A drone's hollow arm is open below and needs a lid that keeps three motor leads in and lets the motor breathe. One piece must fit both the left arm and its mirror image.

Datum: x along the arm from its hinge, y from the bar's middle, z above ground, in mm.
- Channel: 5.7 wide; the bar's underside runs from z 28.6 at x 18 to z 30.6 at x 65.
- Motor cup: centre x 72, bore 17.7, lower edge z 29.5. The motor's screw heads reach down to z 33.1.
- Arm bosses for 1.4 mm tapping screws end at z 31.3 (x 23) and z 32.5 (x 51). Screw heads must not stand out below.
- Load: handling and rotor wash only.
- 120,000 a year, two per craft.

Nothing pulls on this lid, so it can be thin: an ABS strip 1.15 mm thick and 5.4 wide, which leaves about 0.15 mm a side in the channel. It follows the slope of the bar's underside and ends in a 17.2 mm disc inside the motor cup. The disc's top is at z 31.8, 1.3 mm below the motor's screw heads.

At each screw a block rises to meet the arm's boss, so the screw clamps plastic on plastic and does not bow the strip. A 3.1 mm well in the block sinks the head and leaves 1.1 mm under it.

Three slots of 1.4 x 6 mm under the motor let air through. The whole outline is symmetrical about the bar's middle, so one mould serves both arms. All features draw straight up or down, and the mould parts on the inner face.

The model, in FreeCAD:

```python
"""Rear arm cover."""

import FreeCAD as App
import Part
from FreeCAD import Vector

SMALL_CLEAR, SMALL_WELL = 1.6, 3.1
REACH = 72
STEP = (17, 13)
BAR_LOW, BAR_CUP_LOW = 28.4, 30.5
CUP = (29.5, 39.3)
ARM_W = 8
ARM_WALL = 1.1
CUP_D, CUP_BORE, CUP_DEPTH = 20, 17.7, 3.7
COVER_T, COVER_BLOCK = 1.15, 2.5


def peg(d, start, end, at=(0, 0)):
    """A round boss or hole, d across."""
    return Part.makeCylinder(d / 2, end - start, Vector(at[0], at[1], start))


def block(x0, x1, y0, y1, start, end, radius=0):
    """A box from start to end in z, with its upright edges rounded."""
    solid = Part.makeBox(x1 - x0, y1 - y0, end - start, Vector(x0, y0, start))
    if radius:
        upright = [e for e in solid.Edges if e.BoundBox.ZLength > (end - start) / 2]
        solid = solid.makeFillet(radius, upright)
    return solid


def low(x):
    """Underside of the bar at x."""
    share = (x - STEP[1]) / (REACH - CUP_D / 2 - STEP[1])
    return BAR_LOW + (BAR_CUP_LOW - BAR_LOW) * share


def motor_seat():
    return CUP[1] - CUP_DEPTH


def cover_screws():
    """x and the height at which the cover's block meets the arm's boss"""
    return [(x, low(x) + COVER_BLOCK) for x in (STEP[0] + 6, REACH - 21)]


def build_cover():
    """The strip that closes an arm from below, built about the bar's middle"""
    start, half = STEP[0] + 1, ARM_W / 2 - ARM_WALL - 0.2
    end = REACH - CUP_BORE / 2 + 1.5
    profile = Part.makePolygon([
        Vector(start, -half, low(start)),
        Vector(end, -half, low(end)),
        Vector(end, -half, low(end) + COVER_T),
        Vector(start, -half, low(start) + COVER_T),
        Vector(start, -half, low(start)),
    ])
    strip = Part.Face(profile).extrude(Vector(0, 2 * half, 0))

    added = [peg(CUP_BORE - 0.5, low(end), low(end) + COVER_T, (REACH, 0))]
    removed = []
    for x, z in cover_screws():
        added.append(block(x - 2.7, x + 2.7, -half, half, low(x) + 0.5, z))
        removed.append(peg(SMALL_WELL, low(x) - 1, z - 1.1, (x, 0)))
        removed.append(peg(SMALL_CLEAR, low(x), z + 1, (x, 0)))
    for x in (REACH - 3, REACH, REACH + 3):  # cooling slots
        removed.append(block(x - 0.7, x + 0.7, -3, 3, CUP[0], motor_seat(), 0.6))

    cover = strip.multiFuse(added).removeSplitter()
    for tool in removed:
        cover = cover.cut(tool)
    return cover


result = build_cover()
Part.show(result)
```
